- The part is the coloured toe cap on each foot of a toy robot; it fits left and right.
- Datum: the foot's flat top, at the middle of the cap's back edge; y points back (mm).
- Foot: wall 1.8 thick, with a Ø3.1 hole at y −9.
- Behind: an arch 15 high, its face at y 0.54 where it meets the flat, with a root radius of 0.5, should hide the back of the cap.
- Room on the flat: 32 wide at y −9 and behind, tapering to 10 wide at y −28.
- It must look smooth and full from the front, in a colour other than the foot's, and must not come off in a child's fingers.
- The foot reaches further forward than the cap, so the cap takes only handling.
- 200,000 a year.

Its own colour makes this a separate ABS injection moulding. The shape is part of a spheroid, 28.6 mm wide, 24 mm long and 14.3 mm high. It stays inside the tapering flat and just below the top of the arch. Both sides are alike, so one mould serves both feet.

The cap is hollow and open below, with 1.5 mm walls, and it draws straight off its core. The back is closed by a flat wall, which is also where the gate goes, since the arch covers the mark.

One peg grows from the roof and passes 2.4 mm below the rim, through the 1.8 mm foot. It is 2.95 mm at the tip and about 3 mm at the foot's surface, so it enters the 3.1 mm hole freely and leaves a thin gap for cement. The flat back close to the arch keeps the cap from turning on its single peg.

The peg is hollow. A solid one would be 3.2 mm thick where it joins the 1.5 mm roof, about twice the wall, and would leave a sink mark on top of the cap, which must look smooth. A 1.6 mm bore therefore runs from the peg's tip up to the roof's inner face, with 0.25° of draft. It leaves the peg a wall of 0.7 mm at the tip and 0.9 mm at the roof, 0.6 of the roof's own, and 5 mm² of ABS at the foot, which at 40 MPa still carries about 200 N. The mould's pin for this bore is slender, 14 mm long, but nothing fits in the bore, so it needn't stand quite true.

CAD program (CadQuery, mm):

```python
"""Toe dome."""

import math
import cadquery as cq

THIN = 1.5  # the cap's wall
DRAFT = 1.0  # degrees on walls
PIN_DRAFT = 0.6  # degrees on the peg
PEG_D = 3.0
PEG_BORE, BORE_DRAFT = 1.6, 0.25  # a solid peg would leave a sink mark on the roof
TOE_R = 14.3
TOE_L = 24


def post(at, start, end, d, draft=PIN_DRAFT):
    """A round pin, d across at start, narrowing toward end; a negative draft widens it."""
    end_r = d / 2 - (end - start) * math.tan(math.radians(draft))
    return (
        cq.Workplane("XZ", origin=(*at, 0))
        .polyline([(0, start), (d / 2, start), (end_r, end), (0, end)])
        .close()
        .revolve(360, (0, 0), (0, 1))
    )


TOE_PEG = (0, -9)
PEG_TOP = 12.6  # within the roof's thickness all round the peg


def toe_form(inset=0.0):
    length = TOE_L - 1 - inset
    lean = 20 * math.tan(math.radians(DRAFT))
    bounds = (
        cq.Workplane("YZ")
        .polyline([(-40, 0), (-inset, 0), (-inset - lean, 20), (-40, 20)])
        .close()
        .extrude(20, both=True)
    )
    return (
        cq.Workplane("XY")
        .moveTo(0, -1 - length)
        .ellipseArc(TOE_R - inset, length, -90, 90)
        .close()
        .revolve(360, (0, 0), (0, 1))
        .intersect(bounds)
    )


def make_toe_dome():
    peg = post(TOE_PEG, -2.4, PEG_TOP, PEG_D - 0.05, -PIN_DRAFT).cut(
        post(TOE_PEG, -3, PEG_TOP + 1, PEG_BORE, BORE_DRAFT)
    )
    return toe_form().cut(toe_form(THIN)).union(peg)  # the roof closes its bore


result = make_toe_dome()
```
